- Brings a Ø7 motor cord into a spindle housing, and shelters the joints between its cores and the motor's leads.
- Datum: the flat seat on the housing, z outward.
- Port: M10 × 0.5, threaded 5.5 mm deep. An earth screw's head rises to z −4.9.
- Joints: three Ø2.4 splices on a 2 mm radius, z −1 to 5. The body goes on over them once they are soldered, with the cord held still.
- Cord: its jacket ends at z 8.5. A slit clamp ring, Ø8.2 × 3.2, needs a stop at z 9.0.
- Clamp nut: M9 × 0.5, reaches 3.2 mm below its shoulder, which stays at z 14.6.
- An air fitting alongside leaves a 6 mm radius free.
- Air at up to 2.5 bar inside, coolant outside. Both threads are glued on assembly.
- 1,500 needed yearly.

The joints are made in the open, and the body is then turned down over them. That calls for a smooth through bore: 7.2 mm clears the 7 mm cord and the splices, which span 6.4 mm. Its lower mouth is flared to 7.7 mm so that it does not catch on them.

The threaded stub is 4.5 mm long and stops 0.4 mm above the earth screw. At z 9.0 the bore steps out to 8.5 mm; that shoulder is the clamp's stop. Above it an M9 × 0.5 thread, 4.1 mm long, takes the nut. The nut's shoulder stands 0.2 mm clear of the body and seals nothing, so sealing adhesive in both threads must keep the air in and the coolant out.

Six flats, 11 mm across, run the whole 14.4 mm, with corners turned to 11.8 mm to pass the air fitting. The wall over the upper thread is 1 mm at the flats.

C360 hexagon bar suits this: it threads cleanly, and the flats come with the stock. Nickel plating guards it against coolant.

The part in FreeCAD (millimetres):

```python
"""Gland body."""

import math
import FreeCAD as App
import Part
from FreeCAD import Vector

PITCH = 0.5  # all turned threads are ISO fine
RELIEF_W = 1.1
RELIEF_UNDER = 0.8
EDGE = 0.3  # usual chamfer
ENTRY = 0.5  # lead-in of a close fit: its length, and on the diameter
FLANGE_D = 40
GLAND_THREAD = 10
GLAND_FLATS = 11
GLAND_D = 11.8
GLAND_END_D = 10.4
GLAND_L = 14.4
GLAND_GAP = 0.2
GLAND_STUB, GLAND_FOOT_D, CORD_BORE, CLAMP_THREAD, CLAMP_TAP, GLAND_NUT_REACH = 4.5, 10.9, 7.2, 9, 10.3, 3.2  # M9 x 0.5
CLAMP_TIP_D = 7.3
CLAMP_L = 3.2
CLAMP_CONE = 20
CLAMP_MOUTH = 7.9
CLAMP_SLOPE = 2 * math.tan(math.radians(CLAMP_CONE))
CLAMP_AT = GLAND_L + GLAND_GAP - GLAND_NUT_REACH + (CLAMP_MOUTH - CLAMP_TIP_D) / CLAMP_SLOPE - CLAMP_L


def turned(*outline):
    """Revolves an outline of (diameter, z), closed along the axis."""
    points = [Vector(0, 0, outline[0][1])]
    points += [Vector(d / 2, 0, z) for d, z in outline]
    points += [Vector(0, 0, outline[-1][1]), points[0]]
    half = Part.Face(Part.makePolygon(points))
    return half.revolve(Vector(0, 0, 0), Vector(0, 0, 1), 360)


def bore(shape, d, start, end):
    return shape.cut(Part.makeCylinder(d / 2, end - start, Vector(0, 0, start)))


def groove(shape, d, start, width):
    """Cuts the outside down to diameter d."""
    ring = Part.makeCylinder(FLANGE_D, width, Vector(0, 0, start))
    ring = ring.cut(Part.makeCylinder(d / 2, width, Vector(0, 0, start)))
    return shape.cut(ring)


def flats(shape, across, count, start, length):
    """Keeps what lies within a regular prism, a corner of which is on +x."""
    radius = across / 2 / math.cos(math.pi / count)
    angles = [2 * math.pi * i / count for i in range(count)]
    points = [Vector(radius * math.cos(a), radius * math.sin(a), start) for a in angles]
    prism = Part.Face(Part.makePolygon(points + points[:1])).extrude(Vector(0, 0, length))
    return shape.common(prism)


BODY_MOUTH = [(CORD_BORE + ENTRY, -GLAND_STUB), (CORD_BORE, ENTRY - GLAND_STUB)]  # leads the body over the splices

body = turned((GLAND_THREAD - 2 * EDGE, -GLAND_STUB), (GLAND_THREAD, EDGE - GLAND_STUB), (GLAND_THREAD, 0), (GLAND_FOOT_D, 0),
              (GLAND_D, EDGE), (GLAND_D, GLAND_L - EDGE), (GLAND_END_D, GLAND_L))
body = flats(body, GLAND_FLATS, 6, -GLAND_L, 3 * GLAND_L)
body = groove(body, GLAND_THREAD - RELIEF_UNDER, -RELIEF_W, RELIEF_W)
body = body.cut(turned(*BODY_MOUTH, (CORD_BORE, CLAMP_AT)))
for d, start in (CLAMP_THREAD - PITCH, CLAMP_AT), (CLAMP_THREAD, CLAMP_TAP):
    body = bore(body, d, start, GLAND_L)

result = body
Part.show(result)
```
